Design the gear that turns a toy's wheel axle from a vertical pinion, at 2 to 1. The origin is where the two axes cross; x runs along the axle, in mm.

The pinion is nylon: 8 teeth, module 0.5, 20 degrees, profile shift 0.45, tip radius 2.65 and root radius 1.6. Its teeth stand from 3 to 5.7 above the axle's centreline.

The axle is 2.8 across, knurled to 3.0 over the crests where the gear sits, with a collar whose face is at x = 0. It is free to slide endwise, and its minus end floats 0.4 up and down in a slot. The gear goes on from the plus side. A fixed case wall stands at x = 5, and a cover curves round the gear at a radius of 5.2. Running torque on the axle is 20 N mm, with 78 N mm at a stall. Everything is greased.

Two to one needs 16 face teeth. They stand on a plate at x = 2.8, which clears the pinion's tips by 0.15 mm, and are 1 mm high, 0.2 mm short of its roots. They reach from 3.9 to 4.8 mm radius, wholly within the pinion's teeth. The plate is 9.9 mm across and 1.2 mm thick, and clears the cover.

A hub of 4.8 mm runs from the plate to the collar, so pressing it home sets the gear's place on the axle. It passes more than 0.5 mm under the pinion, and still over 0.3 mm with the axle's floating end right up. On the other side the hub ends at x = 4.9. The mesh pushes the gear away from the pinion, and after 0.1 mm the case wall takes that thrust and so sets the depth of the mesh. With the floating end right up as well, the teeth still overlap by over 0.6 mm, against 0.85 mm as drawn. The other way, only the pinion's teeth stop the gear: after about 0.1 mm they touch its teeth on both flanks, before the plate reaches their tips. A sideways push on the wheels, or the floating end hanging down, can so make the greased mesh run tight.

The 2.75 mm bore is 4.9 mm long, for a firm grip on the knurled axle. The gear is moulded in acetal, which runs well against the nylon pinion.

The part in FreeCAD (millimetres):

```python
"""Axle crown gear. Here z = 0 is the toothed face of the plate, at x = 2.8 in the brief; z runs toward the pinion, along the brief's -x, and x runs up."""

import math
import FreeCAD as App
import Part
from FreeCAD import Vector

DRAFT = 0.6  # degrees, on ribs and bosses
SLOPE = math.tan(math.radians(DRAFT))
SIDES = (1, -1)
MODULE, BACKLASH, PRESSURE = 0.5, 0.05, math.radians(20)
AXLE_PINION_TEETH = 8
AXLE_TEETH = 16
SMALL_SHIFT = 0.45
AXLE_HUB_D = 4.8
CROWN_T = 1.2
JOURNAL_D = 2.8
PRESS = 0.05
CASE_W = 12.4
CASE_WALL = 1.2
AXLE_CROWN_ROOT, AXLE_CROWN_OUTER = MODULE * (AXLE_PINION_TEETH / 2 + SMALL_SHIFT + 1.15), 1.2


def post(x, y, d, root, tip):
    """A round boss or well from root to tip in z, d across at its tip."""
    height = abs(tip - root)
    way = Vector(0, 0, 1 if tip > root else -1)
    return Part.makeCone(d / 2 + height * SLOPE, d / 2, height, Vector(x, y, root), way)


def hub_bore(d, low, high, lead=0.2):
    """A through bore with a lead-in at both ends."""
    bore = Part.makeCylinder(d / 2, high - low - 2 * lead, Vector(0, 0, low + lead))
    return bore.fuse([
        Part.makeCone(d / 2 + lead, d / 2, lead, Vector(0, 0, low)),
        Part.makeCone(d / 2, d / 2 + lead, lead, Vector(0, 0, high - lead)),
    ])


def half_tooth(count, shift, r, backlash=BACKLASH):
    """Half the angle that an involute tooth fills at radius r, and its pressure angle there."""
    pitch = MODULE * count / 2
    pressure = math.acos(min(pitch * math.cos(PRESSURE) / r, 1))
    thick = MODULE * (math.pi / 2 + 2 * shift * math.tan(PRESSURE)) - backlash
    return thick / 2 / pitch + math.tan(PRESSURE) - PRESSURE - math.tan(pressure) + pressure, pressure


def crown_teeth(count, pinion, shift, z, outer=1.15):
    """Face teeth on the plane z for that pinion, with a tooth on +x, and the plate under them; they reach to outer times the pitch radius."""
    pitch, sections = MODULE * count / 2, []
    root = MODULE * (pinion / 2 + shift + 1.15)
    for share in (0.98, outer):
        r = share * MODULE * pinion / 2
        half, pressure = half_tooth(pinion, shift, r)
        thick = lambda depth: min(2 * r * (math.pi / pinion - half) - 2 * BACKLASH + 2 * (depth - r) * math.tan(pressure), 1.8 * math.pi * r / pinion)
        edge = [(thick(root) / 2, z), (thick(root - 2 * MODULE) / 2, z + 2 * MODULE)]
        points = [Vector(share * pitch, s * u, w) for s in SIDES for u, w in edge[::s]]
        sections.append(Part.makePolygon(points + points[:1]))
    tooth = Part.makeLoft(sections, True, True)
    plate = Part.makeCylinder(outer * pitch + 0.15, CROWN_T, Vector(0, 0, z - CROWN_T))
    return plate.fuse([tooth.rotated(Vector(0, 0, 0), Vector(0, 0, 1), i * 360 / count) for i in range(count)])


back = AXLE_CROWN_ROOT - CASE_W / 2 + CASE_WALL + 0.1
gear = crown_teeth(AXLE_TEETH, AXLE_PINION_TEETH, SMALL_SHIFT, 0, AXLE_CROWN_OUTER)
gear = gear.fuse([
    post(0, 0, AXLE_HUB_D, 0, AXLE_CROWN_ROOT),
    post(0, 0, AXLE_HUB_D, -CROWN_T, back),
])
gear = gear.cut(hub_bore(JOURNAL_D - PRESS, back, AXLE_CROWN_ROOT))

result = gear
Part.show(result)
```
